- Rear crank of a row that moves a toy's legs; it takes in the motor's power. Datum: its axis z, zero midway between the two legs it drives; mm.
- A lever's cup, bore 3.35, rides on it at z +6.4 and −6.4. Both levers pivot 9.6 further out, must swing 4.8 degrees each way, and move as mirror images.
- Input: pinion of 10 teeth, module 0.5, shift +0.3, 10 from the axis, between z −3 and 0.
- Output: idler of 10 teeth, module 0.5, shift +0.15, 6 from the axis, between z 0.4 and 3. This crank must keep the idler from sliding toward −z.
- The next crank's axis is 12 away; its hub is 6.5 across.
- Plain bearings, bore 5.65, at z 3.2 to 4.5 on both sides.
- 158 rpm, up to 32 mN m; a push on a toe can put 90 N on one pin.
- Its angle must be visible at assembly. 100,000 a year.

Two gears and two crank pins must keep their angles to each other for good, so they are one acetal moulding with nothing to press or slip. Acetal also runs well in plain greased bearings.

A swing of 4.8 degrees on a 9.6 mm arm asks for a throw of 9.6 × tan 4.8° = 0.8 mm. Both pins lie on the same side, so the two legs mirror each other. The pins are 3.2 mm thick with rounded ends, because the levers tilt on them. At 90 N and 1.6 mm from the journal, a pin sees 90 × 1.6 / 3.1 mm³ = 46 MPa. Acetal yields at about 65 MPa, but it is sensitive to notches, and a sharp corner between pin and journal could crack. That corner has a radius of 0.3 mm, for which the journal has just room. At the full 90 N the skin of the radius, at about 1.8 times the plain stress, can still yield a little, but the section behind it doesn't. The journals are 5.5 mm, large enough to contain the offset pins.

The centre distances give 30 teeth for the input and 14 for the output. Between the gears stands an 8 mm collar that overlaps the idler's face and holds it in place. A notch in the collar shows the crank's angle. The input gear closes it from below, so it must leave the mould through the tooth gap above it. At the notch's floor that gap is only 0.77 mm wide, so the notch is 0.7 mm wide: at 1 mm, two teeth would overhang it by 0.12 mm each and lock the part in the tool. A fine core hole runs through both pins and keeps the thick middle from sinking.

The part in CadQuery (millimetres):

```python
"""Drive crank."""

import math
import cadquery as cq

MODULE, PRESSURE_ANGLE, BACKLASH = 0.5, 20, 0.14
CRANK_TEETH = 14
IDLER_SHIFT = 0.15
OUTPUT_TEETH = 30  # this crank's input gear, driven by the pinion
PINION_SHIFT = 0.3
ROW_Y, COLLAR_Y, OUTPUT_Y = (0.2, 3), (-0.7, 0.2), (-2.7, -0.7)  # from z to z: the 14-tooth output gear, the collar, the 30-tooth input gear
HUB_D, COLLAR_D, TIMING_NOTCH, JOURNAL_D, JOURNAL_END = 6.6, 8, 0.7, 5.5, 4.8  # the notch leaves the mould through a tooth gap, 0.77 wide
CRANK_PIN_D, CRANK_PIN_Y, CRANK_PIN_END, CRANK_CORE = 3.2, 6.4, 1, 1.4  # the pin ends in a ball, cut off past its middle
CRANK_PIN_FOOT = 0.3  # radius between pin and journal, which has room for 0.35
THROWS = (0.8, 1.1, 1.1, 0.8)


def tan(degrees):
    return math.tan(math.radians(degrees))


def polar(r, degrees):
    return r * math.cos(math.radians(degrees)), r * math.sin(math.radians(degrees))


def post(at, d, zs, draft):
    """A drafted round post or hole, of diameter d at the first z."""
    high = abs(zs[1] - zs[0])
    return cq.Solid.makeCone(d / 2, d / 2 - high * tan(draft), high, cq.Vector(*at, zs[0]), cq.Vector(0, 0, zs[1] - zs[0]))


def gear(teeth, zs, shift=0):
    """Involute teeth; the first points along +X."""
    pitch, alpha = MODULE * teeth / 2, math.radians(PRESSURE_ANGLE)
    base, tip, root = pitch * math.cos(alpha), pitch + MODULE * (1 + shift), pitch - MODULE * (1.25 - shift)
    thick = MODULE * (math.pi / 2 + 2 * shift * math.tan(alpha)) - BACKLASH / 2

    def half_angle(r):
        a = math.acos(min(base / r, 1))
        return math.degrees(thick / (2 * pitch) + math.tan(alpha) - alpha - math.tan(a) + a)

    start = max(base, root + 0.1)
    flank = [(root, half_angle(root)), *((r, half_angle(r)) for r in (start + (tip - start) * t for t in (0, 0.15, 0.4, 0.7, 1)))]
    outline = cq.Workplane(origin=(0, 0, zs[0])).moveTo(*polar(root, -flank[0][1]))
    for turn in (360 * k / teeth for k in range(teeth)):
        up, down = ([polar(r, turn + way * a) for r, a in flank] for way in (-1, 1))
        outline = (
            outline.lineTo(*up[1])
            .spline(up[2:], includeCurrent=True)
            .threePointArc(polar(tip, turn), down[-1])
            .spline(down[-2:0:-1], includeCurrent=True)
            .lineTo(*down[0])
            .threePointArc(polar(root, turn + 180 / teeth), polar(root, turn + 360 / teeth - flank[0][1]))
        )
    return outline.close().extrude(zs[1] - zs[0])


throw = THROWS[3]
driven = True

part = gear(CRANK_TEETH, ROW_Y, -IDLER_SHIFT).rotate((0, 0, 0), (0, 0, 1), 180 / CRANK_TEETH)
collar = (
    cq.Workplane(origin=(0, 0, COLLAR_Y[0]))
    .circle(COLLAR_D / 2)
    .extrude(COLLAR_Y[1] - COLLAR_Y[0])
    .moveTo(COLLAR_D / 2, 0)
    .rect(COLLAR_D - HUB_D, TIMING_NOTCH)
    .cutThruAll()
)
part = part.union(collar).union(post((0, 0), HUB_D - 0.1, (COLLAR_Y[0], -ROW_Y[1]), 0.5))
if driven:
    part = part.union(gear(OUTPUT_TEETH, OUTPUT_Y, -PINION_SHIFT))

r = CRANK_PIN_D / 2
for s in (1, -1):
    journal = cq.Workplane(origin=(0, 0, s * ROW_Y[1])).circle(JOURNAL_D / 2).extrude(s * (JOURNAL_END - ROW_Y[1]))
    tip = (throw + math.sqrt(r ** 2 - CRANK_PIN_END ** 2), s * (CRANK_PIN_Y + CRANK_PIN_END))
    pin = (
        cq.Workplane("XZ")
        .moveTo(throw, tip[1])
        .lineTo(throw, s * JOURNAL_END)
        .lineTo(throw + r, s * JOURNAL_END)
        .lineTo(throw + r, s * CRANK_PIN_Y)
        .tangentArcPoint(tip, relative=False)
        .close()
        .revolve(360, (throw, 0), (throw, 1))
    )
    part = part.union(journal).union(pin)

part = (
    part.edges("%CIRCLE")
    .filter(lambda e: abs(abs(e.Center().z) - JOURNAL_END) < 0.01 and abs(e.radius() - r) < 0.01)
    .fillet(CRANK_PIN_FOOT)
)
for s in (1, -1):
    part = part.cut(post((throw, 0), CRANK_CORE - 0.2, (0, s * (CRANK_PIN_Y + CRANK_PIN_END)), -0.5))

result = part
```
